Seven nested boxes at each end of a boring mill's table keep iron chips off its ways. This is the sixth, next to the largest; 40 a year.

Six joints share 2,458 mm of table travel, and the closed set gets 533 mm. Heights count from the ways' top, widths from the middle plane.

- Fifth box: roof at 48, sides at ±552.
- Seventh box: roof's underside at 62, inner sides at ±556.
- Wipers: a strip 10 long and 6 high under the outer ends of this box and the seventh. It also has to draw the next smaller box along.
- Guides: two, 14 thick, on the ways' outer edges at ±450. They push the boxes shut. Each neck reaches 20 outward, from 56 below to 4 above.
- In front, a scale bar 518 to 528 out reaches up to 5 below. Cast lugs end 82 below.
- Past the saddle's ends, a trough's walls, 532 to 537 out, reach up to 20 below. The back panel runs inside them, the skirts outside.

At 442 mm, less a 14 mm guide, a 10 mm wiper and the 2 mm panel, each joint gives 416 mm; six give 2,496 for the 2,458 needed. Closed, the set takes 442 + 6 x 14 = 526 of its 533 mm.

The box is 2 mm DC01, laser cut and folded, so 40 a year need no dies. It stays bare and oiled, as a wiper runs on it. The roof at 56 leaves 6 mm over the fifth box for the wiper. Sides at ±555 leave 1 mm to each neighbour.

The back panel's ends, 45 mm wide, stand 4 mm above the roof. The seventh box's wiper hooks on these catches.

The panel arches 4 mm over the ways, with a notch at each side for a guide. Its lower edges are cut back to ±514, which clears the scale bar by 4 mm. The skirts end 55 below, 27 above the lugs.

CAD program (CadQuery, mm):

```python
"""Cover box 6. The ways' top lies at z = 720; x runs from the box's outer end toward the table."""

import cadquery as cq

SIDES = (-1, 1)
XWAY_Y, XWAY_Z = (260, 450), (670, 720)
SCALE_BAR_Y = (-528, -518)
SCALE_BAR_Z = (630, 715)
CARRIER_HALF = 537
COVER_L, COVER_T = 442, 2
COVER_TOP, COVER_RISE, COVER_HALF, COVER_SPREAD = 736, 8, 540, 3  # the smallest box, and the step to the next
CATCH_W = 45
CATCH_RISE = 4


def both(half):
    return (-half, half)


def about(middle, width):
    return (middle - width / 2, middle + width / 2)


def on_side(sign, span):
    return (sign * span[0], sign * span[1])


def inset(span, by):
    return (span[0] + by, span[1] - by)


def block(x, y, z):
    (x0, x1), (y0, y1), (z0, z1) = sorted(x), sorted(y), sorted(z)
    return cq.Workplane("XY", origin=(x0, y0, z0)).box(x1 - x0, y1 - y0, z1 - z0, centered=False)


GUIDE_NECK = (20, (-56, 4))
PANEL_EDGE = (XWAY_Y[1] + 10, XWAY_Z[1] + 4)  # the corner of a back panel's arch over the ways
k = 5

top, half, t = COVER_TOP + k * COVER_RISE, COVER_HALF + k * COVER_SPREAD, COVER_T
skirt, panel_half = 695 - 5 * k if k < 2 else 665, CARRIER_HALF - 12
back, edge = COVER_L, 655

# top and side skirts
hood = (
    block((0, COVER_L - 2 * t), both(half), (skirt, top))
    .edges("|X and >Z").fillet(2 * t)
    .cut(block((0, COVER_L - 2 * t), both(half - t), (skirt, top - t)).edges("|X and >Z").fillet(t))
)

# top and back panel
panel = (
    block((0, back), both(panel_half), (edge, top))
    .edges("|Y and >Z and >X").fillet(2 * t)
    .cut(block((0, back - t), both(panel_half), (edge, top - t)).edges("|Y and >Z and >X").fillet(t))
)

box = hood.union(panel)

# catches
catch = (panel_half - CATCH_W, panel_half)
for s in SIDES:
    box = box.cut(block((COVER_L - 3 * t - CATCH_RISE, COVER_L), on_side(s, inset(catch, -2 * t)), (top - 3 * t, top)))
    box = box.union(block((COVER_L - t, COVER_L), on_side(s, catch), (edge, top + CATCH_RISE)))

# arch over the ways, with room for the guides
box = box.cut(block(about(COVER_L, 20), both(PANEL_EDGE[0]), (600, PANEL_EDGE[1])))
for s in SIDES:
    box = box.cut(
        block(
            about(COVER_L - t / 2, 2 * t),
            on_side(s, (XWAY_Y[1], XWAY_Y[1] + GUIDE_NECK[0])),
            (XWAY_Z[1] + GUIDE_NECK[1][0], XWAY_Z[1] + GUIDE_NECK[1][1]),
        )
    )
    box = box.cut(
        block(about(COVER_L, 20), on_side(s, (SCALE_BAR_Y[0], SCALE_BAR_Y[1] + 4)), (600, SCALE_BAR_Z[1] + 4))
    )  # passes the scale bar

result = box
```
